- Holds a cylindrical electronics pod down in its cradle on an underwater vehicle; two straps share the work.
- Datum: the pod's axis. The pod is 159 mm in diameter here, in hard-anodised aluminium that must not be scratched.
- The cradle below is 230 mm wide and 20 mm thick. Its flat top lies 0.5 mm under the axis, with M8 threads 102 mm to each side.
- Allow 14 kg for the pod and its leads. Handling at 2 g, with the vehicle on its side or back, puts 14 x 9.81 x 2 = 275 N on the pair.
- The crew removes the straps on deck with a hex key.
- Sea water; 24 a year.

A soft material suits a pod whose anodising must survive, so the strap is routed from 20 mm polypropylene plate, as thick as the cradle. It needs no liner and cannot corrode against the aluminium.

Load hardly matters: 275 N over two straps and four screws is 69 N a screw. Even taken as a straight beam over the 204 mm between its screws, the strap bends at its crown, 16 x 20 mm, with only 137 x 0.204 / 4 = 7 N m, or 8 MPa.

The bore is 159 mm, and the feet end 0.5 mm above the axis. That leaves a 1 mm gap to the cradle, so the screws pinch the pod before the faces meet. Over the crown the strap is 16 mm thick.

The ears are only 30 mm high, which puts the screw heads in the open beside the arch, where a key reaches them from above. The holes are 9 mm for M8. The outer corners have a 60 mm radius, so that leads laid across do not catch.

The model, in CadQuery:

```python
"""Pod strap."""

import cadquery as cq

CLEAR = {3: 3.4, 4: 4.5, 5: 5.5, 6: 6.6, 8: 9.0}
PLATE = 20
SPLIT = 1
POD_WAIST = 159
CRADLE_W = 230
CRADLE_BOLT = 102
STRAP_EAR = 30
STRAP_T = 16
SIDES = (1, -1)  # port, starboard


def both_sides(corners):
    """An outline from its half at +x."""
    return [*corners, *[(-x, y) for x, y in corners[::-1]]]


crown = POD_WAIST / 2 + STRAP_T
shoulder = CRADLE_BOLT - 11

part = (
    cq.Workplane("XY")
    .polyline(both_sides([
        (CRADLE_W / 2, SPLIT / 2),
        (CRADLE_W / 2, STRAP_EAR),
        (shoulder, STRAP_EAR),
        (shoulder, crown),
    ]))
    .close()
    .extrude(PLATE)
)
part = part.edges("|Z").edges(">Y").fillet(60)
part = (
    part.edges("|Z")
    .edges(cq.selectors.BoxSelector(
        (-shoulder - 1, STRAP_EAR - 1, 0), (shoulder + 1, STRAP_EAR + 1, PLATE)
    ))
    .fillet(3.5)
)
part = part.edges("|Z").edges(">X or <X").edges(">Y").fillet(3)

waist = cq.Workplane("XY").circle(POD_WAIST / 2).extrude(PLATE, both=True)
bolts = (
    cq.Workplane("XZ", origin=(0, STRAP_EAR, PLATE / 2))
    .pushPoints([(s * CRADLE_BOLT, 0) for s in SIDES])
    .circle(CLEAR[8] / 2)
    .extrude(STRAP_EAR)
)

result = part.cut(waist).cut(bolts)
```
